Laboratory staff set up a six-test blood analyser at this panel. It fronts a drawer in a case 485.6 mm wide inside, clear from 1.2 to 261.8 mm up.

Fixed from behind (x from the middle, height from the case's underside):

- Handle screws, M4: x ±212, at 27 and 99. Handles are 10 mm wide. The screws clamp the panel's back to the drawer's earthed steel chassis.
- Timer shaft, 8 mm: (-93, 213), with a 50 mm dial. Its bracket, M4: (-121, 183) and (-79, 245).

To be placed:

- Twelve span controls with dials 23 × 34 mm; ten baseline controls with 26 mm knobs.
- A gain dial of 42 mm, two 19 mm knobs, a 32 mm selector and a toggle. All controls have M10 bushes 8 mm long and 2.2 mm nuts.
- A meter, 122 × 68 mm: 49.4 mm barrel, M3 studs 84 mm apart.
- Two snap-in buttons, 20 × 26 mm. They and the toggle switch 230 V.

It is wiped daily. 150 a year.

The twelve span dials set the layout. At 33.2 mm pitch they leave 10 mm for fingers between dials, and the row, 388 mm long, fits between the handles. The baseline controls lie 47 mm below in the same columns, so each pair reads as one channel. Timer, gain, selector, meter and buttons fill the upper half.

The panel is 481 × 256 mm, 1.8 to 2.8 mm clear of the case all round. At 3 mm thick it leaves 5 mm of each bush for its 2.2 mm nut.

Aluminium 5052 sheet is light and takes paint that can be wiped. Painted all over, though, the panel would have no sure earth behind its 230 V switches. So its whole back is masked before it is painted, and bare metal bears on the earthed chassis and on the toggle's metal body. Every opening is milled in one clamping, so the rows stay true: 27 holes of 10.2 mm for the bushes, 50 mm for the meter, 13 mm round the timer shaft, and two 20 × 26 mm windows with 1.6 mm corners that a small cutter can reach. The meter's zero screw needs no hole: such a meter is zeroed by a screw on its face, and a hole in the panel below its case would only let water into the drawer.

CAD program (FreeCAD, mm):

```python
"""Control panel."""

import FreeCAD as App
import Part
from FreeCAD import Vector


def grid(us, vs):
    return [(u, v) for v in vs for u in us]


def both(v, about=0):
    return about - v, about + v


CLEAR = {2: 2.4, 3: 3.4, 4: 4.5, 5: 5.5}
METER_BARREL, METER_STUDS = 50, grid(both(42), [0])
PANEL_W, PANEL_Y, PANEL_Z = 481, (2, 5), (3, 259)
HANDLE_X, HANDLE_Z = 212, (27, 99)
CHANNEL_X, SPAN_Z, BASELINE_Z = [33.2 * (k - 5.5) for k in range(12)], 119, 72  # six span and six baseline controls are in use; the rest are spare
TIMER_DIAL, GAIN_DIAL, SELECTOR, SMALL_KNOBS, PANEL_METER = (-93, 213), (-152, 211), (-4, 188), ((-187, 187), (-58, 187)), (105, 214)
BUTTONS, BUTTON_SIZE, TOGGLE = ((193, 232), (193, 200)), (20, 26), (191, 161)
CAM_FRAME_SCREWS = ((-121, 183), (-79, 245))


def rect(y0, y1, x0, x1, z0, z1, r):
    """A block from y0 to y1 with its four edges along y rounded."""
    box = Part.makeBox(x1 - x0, y1 - y0, z1 - z0, Vector(x0, y0, z0))
    return box.makeFillet(r, [e for e in box.Edges if e.BoundBox.YLength > (y1 - y0) / 2])


def holes(y0, y1, d, *centres):
    return [Part.makeCylinder(d / 2, y1 - y0, Vector(x, y0, z), Vector(0, 1, 0)) for x, z in centres]


POTS = grid(CHANNEL_X, [SPAN_Z]) + grid(CHANNEL_X[2:], [BASELINE_Z]) + [GAIN_DIAL, *SMALL_KNOBS]

panel = rect(*PANEL_Y, *both(PANEL_W / 2), *PANEL_Z, 1)  # its back is masked from the paint, and earths it on the chassis

cuts = holes(*PANEL_Y, 10.2, *POTS, SELECTOR, TOGGLE)
cuts += holes(*PANEL_Y, METER_BARREL, PANEL_METER)
cuts += holes(*PANEL_Y, 13, TIMER_DIAL)
cuts += holes(*PANEL_Y, CLEAR[3], *[(PANEL_METER[0] + u, PANEL_METER[1] + v) for u, v in METER_STUDS])
cuts += holes(*PANEL_Y, CLEAR[4], *grid(both(HANDLE_X), HANDLE_Z), *CAM_FRAME_SCREWS)
cuts += [rect(*PANEL_Y, *both(BUTTON_SIZE[0] / 2, x), *both(BUTTON_SIZE[1] / 2, z), 1.6) for x, z in BUTTONS]

result = panel.cut(cuts)
Part.show(result)
```
